- Purpose: leads a Ø6 harness and a Ø6 air tube through a robot's elbow drive, and carries the output's encoder ring at its far end. It turns with the output.
- Datum: the split below the output hub, positive into the drive.
- Hub: bore Ø35.04, from −3 to +7 mm.
- Encoder ring: bore 35, seated at 152.2 mm, its neck ending at 161.6 mm.
- Ball bearing 35 × 44 × 5 on top of that neck, up to 166.6 mm. Ring and bearing must come off by hand.
- A nut 3 mm high clamps both.
- Round it spins the motor's hollow shaft, bore Ø46, at up to 4,000 rpm. The tube has to be drawn out through that bore.
- The cables twist inside by half a turn each way.
- Yearly need: 400.

With 46 mm outside and a harness and an air tube of 6 mm each inside, I take drawn tube of Ø36 with a 2 mm wall. That leaves 5 mm to the spinning shaft and a Ø32 bore for the cables.

Only the ends need turning. The lower one is Ø35 over 10 mm and is bonded into the hub; its shoulder sets the height.

The upper end is Ø34.96 from 152.2 mm on, so ring and bearing slide over it. They stop on a shoulder of half a millimetre, and the nut presses them against it.

The thread is M35 × 0.75. A coarse one would cut too far into the 1.5 mm wall that is left. It begins just under the bearing's top, so the nut clamps before it runs out of thread.

Both mouths of the bore are rounded to 0.6 mm, as the cables rub there.

CAD program (build123d, mm):

```python
"""Elbow cable tube."""

import math
from build123d import *

SPLIT_GAP = 1  # running gap between two housings
JOINT_SIZES = dict(
    name=("Large", "Elbow", "Wrist"),
    # Housing
    radius=(106, 90, 57),
    bulge=(26, 28, 18),  # the side away from the branch is drawn out by this much
    front=(108, 101, 82),  # branch axis to the output end
    step=(75, 62, 58),  # branch axis to the end of the bulge
    rear=(149, 129, 95),  # branch axis to the cap's face
    branch=(122, 118, 69),  # joint axis to the branch's end
    branch_radius=(104, 86, 55),
    rounding=(14, 13, 7),  # of the cap's rim and the bulge's end
    blend=(3, 4, 3),  # between branch and barrel
    wall=(5, 4.5, 4),
    mouth=(101, 84, 55),  # height of the oblique opening on the axis
    bulkhead=(14, 12, 9),  # takes the reducer's screws
    # Cap
    cap_wall=(4.5, 4, 4),
    facet=(70, 58, 38),  # the face slopes away from here on
    first_groove=(-12, -10, -6),
    groove_pitch=(12, 10, 6.5),
    groove_width=(6, 5, 3),
    groove_depth=(13, 11, 6),
    cap_screw=((4, 20), (4, 20), (3, 16)),
    cap_screw_inset=(8.5, 8, 6),
    boss_radius=(7, 7, 5),
    boss_depth=(16, 16, 13),  # its tapped hole is blind
    spacer=(8, 8, 6),  # washers in the gasket, on which the cap's screws draw up
    spigot_radius=(95, 78, 49.5),
    spigot_wall=(8, 8, 7),
    play=(0.08, 0.08, 0.06),  # of a spigot or a motor case in its bore, taken off the shaft
    band_width=(15, 14, 11),
    band_thickness=(1.5, 1.5, 1),
    split_screw=((5, 16), (5, 16), (4, 12)),
    split_screws=(24, 16, 8),
    split_row=(8, 7, 5.5),  # from the split to its screws
    dowel=((6, 16), (5, 16), (4, 12)),
    # Output hub, its lip seal, and the cable tube with the bearing at its free end
    hub_floor=(8, 7, 6),  # above the split
    hub_drop=(5, 3, 0),  # the floor goes on below the split
    seal=((190, 200, 5), (162, 172, 5), (97, 105, 4)),
    tube=((46, 2), (36, 2), (19, 1.5)),
    tube_bearing=((45, 55, 6), (35, 44, 5), (18, 24, 4)),
    nut_diameter=(50, 39, 21),
    nut_pitch=(0.75, 0.75, 0.5),
    # Hollow strain wave units 45, 40 and 20
    gear_flange=((195, 16), (170, 14), (95, 8)),
    gear_circle=(180, 158, 84),
    gear_screws=(18, 12, 12),
    gear_screw=((6, 35), (6, 30), (3, 20)),
    gear_body=((160, 44), (140, 40), (74, 25.5)),  # diameter, depth behind the flange
    gear_output=((134, 32), (118, 30), (62, 19)),  # diameter, height in front of the seat
    output_circle=(100, 88, 46),
    output_screw=((8, 25), (6, 20), (4, 12)),
    gear_input=((70, 8), (64, 8), (34, 6)),  # diameter, length behind the body
    gear_shaft=((62, 52), (55, 46), (26, 21)),  # outside, bore
    input_circle=(61, 55, 27.5),
    input_screw=((4, 10), (4, 10), (3, 8)),
    # Frameless motors; the wrist's is ordered 2 wider in the bore, to pass the bearing's seat
    stator=((150, 116, 25), (115, 87, 25), (70, 52, 18)),  # outside, bore, stack
    winding=((7.5, 3), (6.5, 2.8), (5, 2)),  # height of the end turns, bare rim round them
    slots=(36, 24, 18),
    poles=(42, 28, 20),
    rotor_bore=(98, 72, 42),
    # Motor case, rotor shaft and its rear bearing
    case_pilot=(168, 146, 79),
    case_diameter=(157, 121, 76),
    case_flange=(5, 4, 4),
    lead_slot=((22, 58), (22, 46), (15, 27.5)),  # width and inner radius: it passes the motor's lugs or plug, and the leads lie in it
    shaft_bore=(71, 63, 34),
    shaft_web=(5, 5, 4),
    bearing=((80, 100, 10), (70, 85, 7), (40, 50, 6)),
    balls=((5, 33), (3.5, 40), (2.5, 32)),
    brake_seat=((79, 76), (69, 67), (39.5, 37.6)),  # diameter, across the flats
    ring_seat=(75, 66, 37),
    # Brake, encoder and driver
    brake=((140, 24), (112, 20), (70, 16)),
    brake_circle=(128, 102, 62),
    brake_screw=((5, 35), (4, 30), (3, 25)),
    motor_ring=(88, 80, 48),
    output_ring=(64, 54, 32),
    post_circle=(100, 100, 60),
    board=((140, 112, 36), (140, 112, 36), (90, 70, 20)),  # diameter, across the flats, cable hole
    grommet=(30, 30, 16),  # its bore
    # Heat block, bedded on the motor case in thermal compound
    block_thickness=(20, 16, 12),
    block_hollow=(3, 2.5, 1.5),  # depth of the seat for the motor case
    block_width=(44, 36, 20),
    block_foot=((76, 22), (64, 22), (42, 14)),
    block_fillet=(5.5, 5.5, 3.5),
    block_span=(63, 55, 33),  # between its screws
    block_screw=((4, 30), (4, 30), (3, 20)),
    # Cables: diameters of the harness that comes to the joint and of the cores, and its distance from the axis
    harness=(9, 8, 6),
    drive_core=(2.6, 2.1, 1.6),  # 2.5, 1.5 and 0.75 mm2
    phase_core=(4, 4, 2.1),  # 6, 6 and 1.5 mm2
    lane=(5.5, 5, 4.5),
    tie_height=(38, 34, 27),  # of the harness over the driver: its cores rise from the plug's top and bend once, into the tie
)
MOUTH_ANGLE = 8
GROOVES = 7
GASKET = 1
LAND_PLAY = 1
PAD_FITTED = 3.5
FIT = 0.04  # play of a pilot or a bonded seat, on the diameter
EDGE = 0.5
HUB_PILOT = 2
INPUT_SCREWS, OUTPUT_SCREWS = 6, 12
BRAKE_PILOT = 1.5
BRAKE_PLAY = 0.1  # taken off the rotor shaft, so that the brake disc's steel hub slides on it when warm too
SPRING_ROOM, SPRING_LIP = 1.5, 2.5  # behind the rotor's bearing
RING_LIFT = 0.7
NUT_HEIGHT = 3
LOWER_POST, UPPER_POST = (8, 6), (10, 8)  # height and stud
CARRIER = 2.5
CARRIER_FLOAT = 0.5
BOARD_THICKNESS = 1.6
BOARD_HOLE = 3.2
PLUGS = {"Power plug": (12.2, 12, 24, 2, 2, 5.7), "Signal plug": (9.6, 7.4, 17.5, 2, 2, 3), "Wrist plug": (15.6, 7.4, 17.5, 2, 4, 3),
         "Wrist motor plug": (12.6, 5.4, 18, 1, 3, 3.5), "Tool lead plug": (9.6, 7.4, 17.5, 2, 2, 3), "Brake plug": (6, 4.5, 9, 1, 2, 2),
         "Encoder plug": (12, 3.5, 8, 1, 7, 1.5), "Thermistor plug": (4.5, 3.5, 8, 1, 2, 1.5)}
PIN_HOLES = {"Power plug": 1.8, "Wrist motor plug": 1.9}
POWER_PEG = (-5.6, -5.3)
TERMINAL_Y = 57
TERMINAL_PITCH = 18
TERMINAL_PINS, TERMINAL_PIN_HOLE = 8.87, 1.85  # side of the square of its nine pins
LARGE_SOCKETS = dict(
    shaft=("Power plug", 0, -52, 90), shaft_signal=("Signal plug", 13, -52, 90),
    branch=("Power plug", 34, -11, 0), branch_signal=("Signal plug", 33, -24, 0),
    brake=("Brake plug", -46, -16, 270), encoder=("Encoder plug", -44, 14, 90), thermistor=("Thermistor plug", -47, 41, 110))
ELBOW_SOCKETS = {name: socket for name, socket in LARGE_SOCKETS.items() if name != "shaft_signal"} | dict(shaft=("Wrist plug", 0, -47, 90))
WRIST_SOCKETS = dict(
    shaft=("Wrist plug", 0, -34, 90), branch=("Wrist plug", 17, -8, 0), motor=("Wrist motor plug", 0, 37, 270),
    brake=("Brake plug", -28, -9, 270), encoder=("Encoder plug", -27, 3, 90), thermistor=("Thermistor plug", -21.5, 31.5, 135))
TOOL_SOCKETS = WRIST_SOCKETS | dict(shaft=("Tool lead plug", *WRIST_SOCKETS["shaft"][1:]))
LARGE_TIES = dict(shaft=("Large", 0, -35.5, 90), branch=("Large", 48.5, -11, 0))
ELBOW_TIES = dict(shaft=("Wrist", *LARGE_TIES["shaft"][1:]), branch=("Elbow", *LARGE_TIES["branch"][1:]))
WRIST_TIES = dict(shaft=("Wrist", 0, -24, 90), branch=("Wrist", 25.5, -8, 0))
DRIVERS = {"Large driver": (LARGE_SOCKETS, LARGE_TIES), "Elbow driver": (ELBOW_SOCKETS, ELBOW_TIES),
           "Wrist driver": (WRIST_SOCKETS, WRIST_TIES), "Tool driver": (TOOL_SOCKETS, WRIST_TIES)}


def tan(degrees):
    return math.tan(math.radians(degrees))


def polar(radius, degrees):
    return radius * math.cos(math.radians(degrees)), radius * math.sin(math.radians(degrees))


def circle_of(diameter, count, start=0):
    """Points spaced evenly round a bolt circle."""
    return [polar(diameter / 2, start + 360 * k / count) for k in range(count)]


def pins(plug):
    """Where a plug's pins lie about its middle; its rows follow each other along x."""
    rows, columns, spacing = PLUGS[plug][3:]
    return [((row - (rows - 1) / 2) * spacing, (column - (columns - 1) / 2) * spacing) for column in range(columns) for row in range(rows)]


class Joint:
    """One column of JOINT_SIZES, and the heights along the joint's axis that follow from it."""

    def __init__(self, column, driver):
        vars(self).update({key: row[column] for key, row in JOINT_SIZES.items()}, driver=driver)
        self.sockets, self.tie_sizes = DRIVERS[driver]
        self.split_z = -self.front - SPLIT_GAP
        self.gear_z = self.split_z + self.hub_floor + self.gear_output[1]
        self.seat_z = self.gear_z + self.case_flange
        self.floor_z = self.seat_z + self.bulkhead
        self.input_z = self.gear_z + self.gear_body[1] + self.gear_input[1]
        self.stack_z = self.input_z + 3
        self.bearing_z = self.stack_z + self.stator[2] + self.winding[0] + 2.5
        self.case_z = self.bearing_z + self.bearing[2] + SPRING_ROOM + SPRING_LIP
        self.brake_z = self.case_z - BRAKE_PILOT
        self.flats_z = self.brake_z  # the rotor shaft's flats run on under the brake disc's hub, so the disc floats
        self.across_flats = self.brake_seat[1] - BRAKE_PLAY
        self.post_z = self.brake_z + self.brake[1]
        self.ring_z = self.post_z + RING_LIFT
        self.reader_z = self.post_z + LOWER_POST[0]
        self.carrier_z = self.reader_z + BOARD_THICKNESS
        self.tube_bearing_z = self.carrier_z + CARRIER_FLOAT
        self.nut_z = self.tube_bearing_z + self.tube_bearing[2]
        self.board_z = self.carrier_z + CARRIER + UPPER_POST[0]
        self.parts_z = self.board_z + BOARD_THICKNESS
        self.slab_z = self.rear - self.groove_depth - self.cap_wall  # under the cap's grooves
        self.sink_height = self.slab_z - PAD_FITTED - self.parts_z
        self.shelf_z = self.case_z - self.block_foot[1]
        self.lead_z = self.stack_z + self.stator[2] + self.winding[0]
        self.block_x = self.block_hollow - self.case_diameter / 2  # the heat block's inner face
        self.block_height = self.rear - self.cap_wall - PAD_FITTED - self.shelf_z
        self.ball_circle = (self.bearing[0] + self.bearing[1]) / 2
        self.skirt_radius = self.seal[1] / 2 - 0.5
        self.seal_z = self.split_z + self.hub_floor + HUB_PILOT - 1  # the shoulder that the seal is pressed against
        self.reader_radius = self.post_circle / 2 + 4
        self.band_radius = self.branch_radius - self.band_thickness
        self.socket_depth = self.band_width + 0.5
        self.slot_depth = self.split_row + self.dowel[0] / 2 + 0.5
        self.cap_thread = 2 * self.cap_screw[0] + 1.5
        self.land_radius = self.radius - self.wall - LAND_PLAY
        self.mouth_plane = Plane((0, 0, self.mouth), (1, 0, tan(MOUTH_ANGLE)), (-tan(MOUTH_ANGLE), 0, 1))
        self.rim_plane = self.mouth_plane.offset(GASKET)
        self.branch_plane = Plane((self.branch, 0, 0), (0, 0, 1), (1, 0, 0))
        self.neck_plane = Plane((0, 0, -self.front), (1, 0, 0), (0, 0, -1))
        x, y = polar(self.radius - self.cap_screw_inset, 45)
        self.cap_holes = [(x, y), (-x - self.bulge, y), (-x - self.bulge, -y), (x, -y)]
        self.gear_holes = circle_of(self.gear_circle, self.gear_screws)
        self.output_holes = circle_of(self.output_circle, OUTPUT_SCREWS)
        self.output_thread = self.output_screw[1] - self.hub_floor - self.hub_drop + 2
        self.input_holes = circle_of(self.input_circle, INPUT_SCREWS)
        self.brake_holes = circle_of(self.brake_circle, 4)
        self.post_holes = circle_of(self.post_circle, 4, 45)
        self.block_holes = [(self.block_x - self.block_thickness / 2, side * self.block_span / 2) for side in (1, -1)]
        self.ties = {name: Pos(x, y) * Rot(0, 0, angle) for name, (_, x, y, angle) in self.tie_sizes.items()}
        self.terminals = [] if "motor" in self.sockets else [(k * TERMINAL_PITCH, TERMINAL_Y) for k in (-1, 0, 1)]
        self.groove_places = [self.first_groove + k * self.groove_pitch for k in range(GROOVES)]

    def mouth_z(self, x):
        return self.mouth + x * tan(MOUTH_ANGLE)

    def cap_seat_z(self, x):
        """Height of the face under a cap screw's head."""
        return self.mouth_z(x) + self.cap_screw[1] - 2 * self.cap_screw[0]

    def on_mouth(self, x, y):
        """Where a line parallel to the axis meets the oblique plane, in that plane."""
        return x * math.hypot(1, tan(MOUTH_ANGLE)), y

    def radial(self, degrees, radius):
        """A place on a split's ring of screws, looking outward."""
        return Rot(0, 0, degrees) * Pos(radius, 0, -self.split_row) * Rot(0, 90, 0)

    def split_holes(self, radius):
        return [self.radial((k + 0.5) * 360 / self.split_screws, radius) for k in range(self.split_screws)]

    def dowel_hole(self, radius):
        return self.radial(90, radius)


ELBOW = Joint(1, "Elbow driver")


def half_section(*corners):
    """Half section of a turned piece from corners (radius, z); a third number is a chamfer or, if negative, a radius."""
    with BuildSketch(Plane.XZ) as sketch:
        Polygon(*[corner[:2] for corner in corners], align=None)
        for radius, z, size in (corner for corner in corners if len(corner) == 3):
            vertex = sketch.vertices().sort_by_distance((radius, z, 0))[0]
            if size > 0:
                chamfer(vertex, size)
            else:
                fillet(vertex, -size)
    return sketch.sketch


def cable_tube_section(j):
    """From the hub's floor, through the output's code ring and the bearing, to the thread for their nut; the split is z = 0."""
    outside, bore, seat, journal = j.tube[0] / 2, j.tube[0] / 2 - j.tube[1], j.tube_bearing[0] / 2, (j.tube_bearing[0] - FIT) / 2
    ring_z, top = j.ring_z - j.split_z, j.nut_z + NUT_HEIGHT + EDGE - j.split_z
    return half_section((bore, -j.hub_drop, -0.6), (seat, -j.hub_drop, 0.3), (seat, j.hub_floor), (outside, j.hub_floor), (outside, ring_z), (journal, ring_z),
                        (journal, top, 0.3), (bore, top, -0.6))


def driver(j):
    with BuildPart() as part:
        with BuildSketch():
            Circle(j.board[0] / 2)
            Rectangle(j.board[1], j.board[0] + 1, mode=Mode.INTERSECT)
            Circle(j.board[2] / 2, mode=Mode.SUBTRACT)
            with Locations(*j.post_holes, *j.ties.values()):
                Circle(BOARD_HOLE / 2, mode=Mode.SUBTRACT)
            for plug, x, y, angle in j.sockets.values():
                if plug in PIN_HOLES:
                    with Locations(Pos(x, y) * Rot(0, 0, angle)):
                        with Locations(*pins(plug), *[POWER_PEG] * (plug == "Power plug")):
                            Circle(PIN_HOLES[plug] / 2, mode=Mode.SUBTRACT)
            for terminal in j.terminals:
                with Locations(terminal):
                    with GridLocations(TERMINAL_PINS / 2, TERMINAL_PINS / 2, 3, 3):
                        Circle(TERMINAL_PIN_HOLE / 2, mode=Mode.SUBTRACT)
        extrude(amount=BOARD_THICKNESS)
    return part.part


j = ELBOW

with BuildPart() as part:
    revolve(cable_tube_section(j), Axis.Z)

result = part.part
```
